A satellite receiver sits outside on the back of a survey drone and needs a level seat there, because the fuselage falls away under it. The receiver is a puck 54 mm across, 14 mm high and 35 g, centred on the middle line. At its centre the back is 349.2 mm above the ground. It drops 1.65 mm for every 22 mm aft, and lies about 4 mm lower at 22 mm to either side. A 3 mm lead leaves the puck's underside 15 mm to port of its centre and enters the fuselage through a 5 mm hole straight below. The puck should stand as low as it can. Air drag is under 1 N; the place gets sun, rain and knocks in handling. One an aircraft, 150 a year.

This is a wedge between a level puck and a back that slopes aft and curves to both sides. No stock section has that underside, so the foot is printed in resin and painted with the fuselage.

Its top is level at 353 mm. That leaves about 2 mm of material at the front edge, where the back is highest, and about 8 mm at the sides. A lower seat would thin the front edge further.

The foot is 44 mm across, so the 54 mm puck covers it with 5 mm to spare all round. The underside follows the fuselage at 0.1 mm for the bond line, and this broad bonded face carries a load of under 1 N with ease.

A 5 mm hole, 15 mm to port, passes the 3 mm lead straight down into the fuselage, so that no cable lies outside.

CAD program (build123d, mm):

```python
"""Antenna foot, in its place on the aircraft: x to port from the middle line, y aft from the nose, z up from the ground. The puck's centre is at y = 1170."""

import functools
import math
from bisect import bisect
from build123d import *

BOND = 0.1  # between the fuselage's outside and the foot
PAST = 7  # the body that is cut from the foot runs on past the fuselage's aft end
FUSELAGE = [(4, 9, 246, 255, 264, 2), (20, 23, 236, 258, 282, 2.1), (50, 42, 222, 263, 306, 2.2), (100, 66, 203, 268, 336, 2.2),
            (200, 97, 177, 274, 372, 2.2), (300, 113, 163, 276, 390, 2.2), (420, 120, 155, 276, 398, 2.2), (560, 120, 154, 276, 397, 2.2),
            (700, 112, 162, 276, 389, 2.2), (850, 96, 179, 277, 375, 2.2), (1000, 77, 198, 280, 362, 2.2), (1200, 52, 222, 285, 347, 2.2)]
NOSE_Y = FUSELAGE[0][0]
COUPLING_Y = FUSELAGE[-1][0]
PUCK_Y = 1170
PUCK_Z = 353
PUCK_FOOT_D = 44
PUCK_LEAD = (15, 5)


def sin(angle):
    return math.sin(math.radians(angle))


def cos(angle):
    return math.cos(math.radians(angle))


def spread(a, b, count):
    return [a + (b - a) * k / (count - 1) for k in range(count)]


def through(rows, s):
    """The row at station s, on curves that pass through the given rows and never overshoot them."""
    k = min(max(bisect([r[0] for r in rows], s) - 1, 0), len(rows) - 2)
    rate = lambda i: [(v - u) / (rows[i + 1][0] - rows[i][0]) for u, v in zip(rows[i][1:], rows[i + 1][1:])]
    slope = lambda i: [2 * p * q / (p + q) if p * q > 0 else 0 for p, q in zip(rate(max(i - 1, 0)), rate(min(i, len(rows) - 2)))]
    h = rows[k + 1][0] - rows[k][0]
    t = (s - rows[k][0]) / h
    if not 0 <= t <= 1:
        return [a + t * h * p for a, p in zip(rows[k][1:], rate(k))]
    return [(1 + 2 * t) * (1 - t) ** 2 * a + t * (1 - t) ** 2 * h * p + t * t * (3 - 2 * t) * b + t * t * (t - 1) * h * q
            for a, b, p, q in zip(rows[k][1:], rows[k + 1][1:], slope(k), slope(k + 1))]


def peg(at, way, d, length):
    return Solid.make_cylinder(d / 2, length, Plane(at, z_dir=way))


def oval_point(y, row, turn):
    w, z0, mid, z1, n = row
    r = (abs(cos(turn)) ** n + abs(sin(turn)) ** n) ** (-1 / n)
    return Vector(w * r * cos(turn), y, mid + (z1 - mid if sin(turn) > 0 else mid - z0) * r * sin(turn))


def hull_normal(rows, y, turn):
    at = lambda s, t: oval_point(s, through(rows, s), t)
    return (at(y + 0.5, turn) - at(y - 0.5, turn)).cross(at(y, turn + 0.1) - at(y, turn - 0.1)).normalized()


def hull_point(rows, y, turn, wall=0.0):
    """A point of a hull's section at y, turn degrees from port over the top, wall below the outside."""
    normal = hull_normal(rows, y, turn)
    across = Vector(normal.X, 0, normal.Z)
    return oval_point(y, through(rows, y), turn) - across * (wall / across.length ** 2)


def oval(point):
    """A section's wire from its points by angle: an upper and a lower curve."""
    halves = []
    for start, up in ((0, 1), (180, -1)):
        points = [point(start + turn) for turn in spread(0, 180, 19)]
        ways = [Vector(0, 0, up) * (points[1] - points[0]).length, Vector(0, 0, -up) * (points[-1] - points[-2]).length]
        halves.append(Edge.make_spline(points, ways, parameters=list(range(19)), scale=False))
    return Wire(halves)


def hull_section(rows, y, wall):
    return oval(lambda turn: hull_point(rows, y, turn, wall))


@functools.cache
def fuselage_body(wall, sections=36):
    start, end = NOSE_Y - 3 * bool(wall), COUPLING_Y + PAST * bool(wall)
    return Solid.make_loft([hull_section(FUSELAGE, start + (end - start) * t ** 1.8, wall) for t in spread(0, 1, sections)])


PUCK_HOLE = (Vector(PUCK_LEAD[0], PUCK_Y, PUCK_Z), Vector(0, 0, -1), PUCK_LEAD[1], 12)

with BuildPart() as foot:
    add(peg((0, PUCK_Y, PUCK_Z), (0, 0, -1), PUCK_FOOT_D, 20))
    add(fuselage_body(-BOND), mode=Mode.SUBTRACT)
    add(peg(*PUCK_HOLE), mode=Mode.SUBTRACT)

result = foot.part
```
